Middle section of a finger joint's gear drive, and part of the finger's bone. Datum: output axis z; x to the tail.

- Covers meet it at z ±6.2; shared outline x −8.8 to 27, y ±9.8. Their 2 mm studs: (6.5,−7.8) (22,7.9). Through screws: M2 (24.9,±7.6), M1.6 (−5.8,±7.3).
- Motor, 10×14, at (21,−2.1): face z 5.4, 4 mm boss, M1.6 screws at y ±3.5 from its axis. It must shed 1.5 W.
- Ball bearing 9×3, from z −5.4.
- Bushes, diameter × length, upper end: 2×1.5 (16.9,3) z 6.2; 2×1.5 (13.4,−2.8) z 3.1; 3×3 (9,2.6) z −1.7.
- Wheels: 15.3 mm on the output axis from z −1.4; 11.8 mm at (9,2.6) from 3.4. Pinions: 5 mm at (9,2.6) from −1.45; 3.2 mm at (13.4,−2.8) from 3.35.
- Circuit board under z −8.95, M1.6 at (16.3,±6.8).
- Wire guard's M1.6 screw: x 12, z 1.5, on face y −9.8.

Tooth load 95 N; 240 yearly.

Shafts at fixed centres, a hot motor and a bone's loads all ask for metal. I mill this from 6061-T6 bar, gear side first, so the bearing and bush seats share one set-up.

The wheels sink into stepped round pockets with 0.25 mm to spare. Beside the largest, 1.9 mm of wall remains at the sides and 0.9 mm at the nose. The bushes are pressed into blind seats below. The bearing has an 8.99 mm seat and stands on a lip with a 7.6 mm opening.

The motor hangs from a 0.8 mm deck. Its bore is 10.1 mm, a gap thin enough to fill with thermal paste, so the whole case becomes the heat sink. That bore leaves 0.9 mm of wall at the tail.

Two posts, 3.1 mm across, reach 2.75 mm below the case to carry the board. Pockets from the same side take out weight where no seat needs the metal. The guard's thread is 3.2 mm deep in the long side wall.

CAD program (FreeCAD, mm):

```python
"""Knuckle case: the middle of the drive, between its two covers. It takes one screw of the wire guard, on face y -9.8."""

import math
import FreeCAD as App
import Part
from FreeCAD import Vector

DEPTH = 19.6
NOSE = 8.8
TAIL = 27
NOSE_R = 5
TAIL_R = 1
SEAM = 6.2
REBATE = 4.2
WALL, CORNER, LEAD_IN = 1, 1.6, 0.3
SCREW_Y = 7.6
TAIL_SCREWS = [(TAIL - REBATE / 2, y) for y in (-SCREW_Y, SCREW_Y)]
NOSE_SCREWS = [(-5.8, y) for y in (-7.3, 7.3)]
STUDS = [(6.5, -7.8), (22, 7.9)]
STUD_D = 2
GUARD_SCREWS, GUARD_SCREW_Z = (12, 19), 1.5
STAGES = [(0.3, 8, 36), (0.3, 8, 37), (0.3, 8, 38), (0.4, 10, 37)]
MESH_ANGLES = [-51, 59, -51, 16]  # from each wheel to the pinion that drives it
SHIFT = 0.4
GEAR_GAP = 0.25
TOPPING = 0.15  # modules off the pinions' tips, which leaves lands of 0.4 module
PRESS = 0.02
BUSHES = {"Small bush": (1, 2, 1.5, 1.5), "Medium bush": (1.5, 2.5, 2, 2), "Large bush": (2, 3, 3, 2.8)}
PIVOTS = {1: ("Small bush", "Small bush"), 2: ("Small bush", "Small bush"), 3: ("Large bush", "Medium bush")}  # lower and upper
DECK_Z = {1: SEAM, 2: 3.1, 3: -1.7}  # the floor under each arbor
HOLLOW_Z = (-2.5, -0.2)  # the two depths of the pockets under the middle case
BEARINGS = [(5, 6.4, 9), (6, 7.4, 10)]
BEARING_Z, LIP_D = (-5.4, 7.3), (7.6, 8.6)
BEARING_SEATS = [d - PRESS / 2 for *_, d in BEARINGS]  # N7
MOTOR_D = 10
MOTOR_LENGTH = 14
MOTOR_BOSS_D = 4
MOTOR_BORE = MOTOR_D + 0.1  # the can is bedded in thermal paste, so the case is its heat sink
DECK_T, MOTOR_GAP = 0.8, 0.35  # the motor hangs from the deck; the gap to the board takes 0.2 on its length and 0.1 on the case
MOTOR_FACE = SEAM - DECK_T
MOTOR_REAR = MOTOR_FACE - MOTOR_LENGTH
MOTOR_HOLES = [(0, -3.5), (0, 3.5)]
BOARD_SCREWS, BOARD_POST_D = [(16.3, y) for y in (-6.8, 6.8)], 3.1  # they carry the circuit board
BOARD_TOP = MOTOR_REAR - MOTOR_GAP
METRIC = {1.6: (0.35, 1.8, 3, 1.5), 2: (0.4, 2.2, 3.8, 1.5), 3: (0.5, 3.4, 5.5, 2.5), 6: (1, 6.6, 10, 5)}
Y = Vector(0, 1, 0)
Z = Vector(0, 0, 1)


def polar(r, angle, about=(0, 0)):
    return about[0] + r * math.cos(math.radians(angle)), about[1] + r * math.sin(math.radians(angle))


def tip_radius(module, teeth, shift):
    return module * (teeth / 2 + 1 + shift)


AXLES = [(0, 0)]
for (module, pinion, wheel), angle in zip(STAGES[::-1], MESH_ANGLES[::-1]):
    AXLES = [polar(module * (pinion + wheel) / 2, angle, AXLES[0])] + AXLES
WHEEL_R = [tip_radius(module, wheel, -SHIFT) for module, _, wheel in STAGES]
PINION_R = [tip_radius(module, pinion, SHIFT - TOPPING) for module, pinion, _ in STAGES]
MOTOR_SCREWS = [(AXLES[0][0] + x, AXLES[0][1] + y) for x, y in MOTOR_HOLES]


def layer(face, z0, z1):
    return face.translated(Z * z0).extrude(Z * (z1 - z0))


def disc(d, z0, z1, centre=(0, 0)):
    return Part.makeCylinder(d / 2, z1 - z0, Vector(centre[0], centre[1], z0))


def figure(*corners):
    """A polygon with square corners, anticlockwise; the third number rounds that corner."""
    edges = []
    for i, (x, y, r) in enumerate(corners):
        x0, y0, _ = corners[i - 1]
        x1, y1, r1 = corners[(i + 1) % len(corners)]
        at, following = Vector(x, y, 0), Vector(x1, y1, 0)
        back_dir = (Vector(x0, y0, 0) - at).normalize()
        next_dir = (following - at).normalize()
        middle = at + (back_dir + next_dir) * (r * (1 - math.sqrt(0.5)))
        edges.append(Part.Arc(at + back_dir * r, middle, at + next_dir * r).toShape())
        edges.append(Part.makeLine(at + next_dir * r, following - next_dir * r1))
    return Part.Face(Part.Wire(edges))


def patch(x0, x1, y0, y1, r):
    return figure((x0, y0, r), (x1, y0, r), (x1, y1, r), (x0, y1, r))


def tap(part, d, at, along, depth):
    """A blind thread, with its core hole three pitches deeper."""
    pitch = METRIC[d][0]
    part = part.cut(Part.makeCylinder(d / 2, depth, at, along))
    return part.cut(Part.makeCylinder((d - pitch) / 2, depth + 3 * pitch, at, along))


def lead_in(part, d, z, size=LEAD_IN):
    """Chamfers the round edges of that diameter at that height."""
    edges = [e for e in part.Edges if isinstance(e.Curve, Part.Circle)
             and abs(2 * e.Curve.Radius - d) < 0.005 and abs(e.Curve.Center.z - z) < 0.005]
    return part.makeChamfer(size, edges)


def case_outline():
    half = DEPTH / 2
    return figure((-NOSE, -half, NOSE_R), (TAIL, -half, TAIL_R), (TAIL, half, TAIL_R), (-NOSE, half, NOSE_R))


guard_screws = GUARD_SCREWS[:1]
back = -1

side, boss, end = DEPTH / 2 - WALL, BEARINGS[0][2] / 2 + 0.9, BOARD_SCREWS[0][0] - 1.7
x, y = AXLES[3]
hollow = figure((boss, -6.1, CORNER), (8.3, -6.1, 1), (8.3, -side, CORNER), (end, -side, CORNER), (end, side, CORNER), (-4, side, CORNER), (-4, boss, CORNER),
                (x + 2.3, boss, 2.5), (x + 2.3, y - 2.3, 2.3), (boss, y - 2.3, CORNER))
cuts = [
    layer(hollow, -SEAM, HOLLOW_Z[0]),
    layer(patch(-4, 4.7, -side, -boss, CORNER), -SEAM, HOLLOW_Z[0]),
    layer(patch(8.6, end, -side, y - 3.6, CORNER), *HOLLOW_Z),
    disc(2 * (WHEEL_R[3] + GEAR_GAP), DECK_Z[3], SEAM),
    disc(2 * (WHEEL_R[2] + GEAR_GAP), DECK_Z[2], SEAM, AXLES[3]),
]
for k in (2, 3):
    cuts.append(disc(2 * (PINION_R[k] + GEAR_GAP), DECK_Z[k], SEAM, AXLES[k]))
for k, (bush, _) in PIVOTS.items():
    cuts.append(disc(BUSHES[bush][1], DECK_Z[k] - BUSHES[bush][2], DECK_Z[k], AXLES[k]))
cuts.append(disc(BEARING_SEATS[0], BEARING_Z[0], SEAM))
cuts.append(disc(LIP_D[0], -SEAM, SEAM))
cuts.append(disc(MOTOR_BORE, -SEAM, MOTOR_FACE, AXLES[0]))
cuts.append(disc(MOTOR_BOSS_D, MOTOR_FACE, SEAM, AXLES[0]))
cuts += [disc(METRIC[1.6][1], MOTOR_FACE, SEAM, at) for at in MOTOR_SCREWS]
cuts += [disc(STUD_D, -SEAM, SEAM, at) for at in STUDS]
cuts += [disc(METRIC[2][1], -SEAM, SEAM, at) for at in TAIL_SCREWS]
cuts += [disc(METRIC[1.6][1], -SEAM, SEAM, at) for at in NOSE_SCREWS]

case = layer(case_outline(), -SEAM, SEAM)
for tool in cuts:
    case = case.cut(tool)
case = lead_in(case.removeSplitter(), BEARING_SEATS[0], DECK_Z[3])
case = case.multiFuse([disc(BOARD_POST_D, BOARD_TOP, -SEAM, at) for at in BOARD_SCREWS]).removeSplitter()
for at in BOARD_SCREWS:
    case = tap(case, 1.6, Vector(at[0], at[1], BOARD_TOP), Z, 3.8)
for x in guard_screws:
    case = tap(case, 1.6, Vector(x, back * DEPTH / 2, GUARD_SCREW_Z), Y * -back, 3.2)

result = case.removeSplitter()
Part.show(result)
```
